We make 1,500 portable roughness testers a year, each with a height-adjustable rear leg on two identical sliding rods; 3,000 rods are needed. A thumbscrew clamps one of them.

Heights are from the underside of the fixed aluminium bracket:
- The guide is a 3 mm reamed bore up to 21 mm, then at least 3.2 mm wide to the top at 33.5 mm, where the closed rod must not stand out.
- The thumbscrew's 2.2 mm tip, centred at 5.5 mm, must bear fully on the rod at every height.
- The leg travels 18 mm down from closed.
- The foot is an aluminium bar 4 mm thick, touching the underside when closed. It has a 2.5 mm through hole for each rod, 35 mm apart. Nothing may project below it.
- The leg carries 10 N, centred between the rods, and the clamped rod may take it alone.
- Oily hands, oil mist.

Length comes from the clamp. With the leg 18 mm down, the rod must still cover the thumbscrew's tip, whose upper edge is at 5.5 + 1.1 = 6.6 mm. That needs 24.6 mm above the foot; it has 26 mm, and closed ends 7.5 mm below the bracket's top.

It is cut from drawn 303 stainless bar, which resists rust and turns easily. The 2.9 mm sliding surface stays as drawn and has 0.1 mm of clearance in the guide. Only the lower end is turned, to a 2.45 x 3.8 mm spigot for retaining compound in the foot's 2.5 mm hole, ending 0.2 mm inside it.

The shoulder carries the load, not the adhesive: 10 N on the 1.7 mm² ring between 2.5 and 2.9 mm is 6 MPa. With one rod taking all the bending, the spigot sees 32 x 10 x 17.5 / (π x 2.45³) = 121 MPa, about half of yield.

The part in OpenSCAD (millimetres):

```openscad
// Leg rod, lying along X: x = 0 is the shoulder, which rests on the foot
// (level with the bracket's underside when closed); +X points down.

$fn = 96;

BOND = 0.05;
FOOT_H = 4;
LEG_D = 2.9;
LEG_L = 26;
LEG_SPIGOT = 2.5;

spigot = LEG_SPIGOT - BOND;

// Revolves an outline of [x, diameter] about X.
module turned(outline) {
    rotate([0, 90, 0])
        rotate_extrude()
            polygon(concat(
                [[0, outline[0][0]]],
                [for (p = outline) [p[1] / 2, p[0]]],
                [[0, outline[len(outline) - 1][0]]]
            ));
}

turned([
    [-LEG_L, LEG_D],
    [0, LEG_D],
    [0, spigot],
    [FOOT_H - 0.5, spigot],
    [FOOT_H - 0.2, spigot - 0.3]
]);
```
